Outer panels of 2 mm steel stand 6 mm clear of the frame plate that they are screwed to. At each screw something must bridge that gap and let the head sink below the painted surface, so that nothing catches on clothing or door frames.

The screw is M6 with a button head, 10.5 mm across and 3.3 mm high, turned with a 4 mm key from outside. The frame plate is flat and tapped. The panel's hole is yours to choose up to 14 mm. At one place the panel's edge is only 11 mm from the screw's axis. A panel weighs about 6 kg and comes off for service. It gets wet.

Eight per machine, 1600 a year.

A small cup, welded behind the panel, answers both needs. It is 6 mm high and so fills the gap exactly. Its 2 mm floor lies flat on the frame plate, so the screw clamps solid metal and doesn't bend the panel.

The head sits in a 13 mm bore, with 1.2 mm round it. From the panel's face down to the cup's floor there are 6 mm, and the head takes 3.3, so it ends 2.7 mm below the surface. The hole in the floor is 6.6 mm, which leaves the panel a little room to be lined up.

Outside it is 20 mm, which gives a 3.5 mm wall for the weld and stays inside the panel's edge.

At 1600 a year a lathe turns, bores and parts it from mild steel bar in one chucking. It is then painted with its panel.

CAD program (build123d, mm):

```python
"""Screw cup."""

from build123d import *

CUP_D, CUP_BORE, CUP_H = 20, 13, 6
CLEAR = {3: 3.4, 4: 4.5, 5: 5.5, 6: 6.6, 8: 9, 10: 10.5}


def outline(points, radius=0):
    with BuildSketch() as sketch:
        Polygon(*points, align=None)
        if radius:
            fillet(sketch.vertices(), radius)
    return sketch.sketch


def turned(steps):
    """Half section about z through (diameter, z) points."""
    return Plane.XZ * outline([(d / 2, z) for d, z in steps])


CUP_STEPS = [(CUP_D, 0), (CUP_D, CUP_H)]
CUP_BORES = [(CLEAR[6], 0), (CLEAR[6], 2), (CUP_BORE, 2), (CUP_BORE, CUP_H)]

with BuildPart() as cup:
    revolve(turned(CUP_STEPS + CUP_BORES[::-1]), Axis.Z)

result = cup.part
```
